A servo horn pulls this pin out of a slot to drop a load from an aircraft. Measure from the centre of the horn's hole, on the arm's outer face. The hole is 2.2 mm across, with a 0.2 mm x 45 degree deburr on both faces, and the arm 2 mm thick; the servo's case lies 2 mm behind the arm. The pin's run lies 2.5 mm outside the face, clear of the horn's hub. It passes a 2.4 mm guide in plastic at the slot's near side and enters a wider eye at the far side. With the horn closed, the slot's faces are 24.6 and 30.2 mm away along the run; with it open, the near face is 34.7 mm away. The loop pulls with 49 N across the run, and for part of the stroke only the near guide supports it. The horn can pull 25 N. Dry, dusty air. Make 300 a year.

A load at the slot's far face, held by the near guide alone, makes 49 x 5.6 / 0.785 = 350 MPa in 2 mm wire, which drawn low-carbon steel stands. 1.5 mm wire would see 828 MPa and bend.

The run is 33.4 mm from the leg's axis to the tip. That puts 3.2 mm in the far eye when closed and leaves the tip 1.3 mm clear of the slot when open. A 0.3 mm chamfer helps the tip back into its guides.

One end is headed to 3.6 mm, then the wire is bent once to a 3 mm radius, leaving a 6 mm leg. The horn threads on from the tip and round the bend. The head can't pass its 2.2 mm hole, so no clip is needed in the 2 mm behind the arm.

After tumbling, the pin gets a PTFE film. At a friction of 0.12, guide and loop together resist with about 12 N, half of what the horn can pull.

The part in CadQuery (millimetres):

```python
"""Pin. The run points along -x; the leg, which turns in the horn, along -y.
The origin is where their axes meet, 2.5 mm outside the arm's outer face."""

import cadquery as cq

WIRE_D = 2
PIN_BEND_R = 3
PIN_LEG = 6
PIN_RUN, PIN_POINT = 33.4, 0.3  # from the leg's axis to the tip, and the tip's chamfer
PIN_HEAD_D, PIN_HEAD_H = 3.6, 0.8

path = (
    cq.Workplane("XY")
    .moveTo(0, -PIN_LEG)
    .lineTo(0, -PIN_BEND_R)
    .tangentArcPoint((-PIN_BEND_R, 0), relative=False)
    .lineTo(-PIN_RUN, 0)
)
pin = (
    cq.Workplane("XZ", origin=(0, -PIN_LEG, 0))
    .circle(WIRE_D / 2)
    .sweep(path)
    .faces("<X")
    .edges()
    .chamfer(PIN_POINT)
)
head = (
    cq.Workplane("XZ", origin=(0, -PIN_LEG, 0))
    .circle(PIN_HEAD_D / 2)
    .extrude(-PIN_HEAD_H)
)

result = pin.union(head)
```
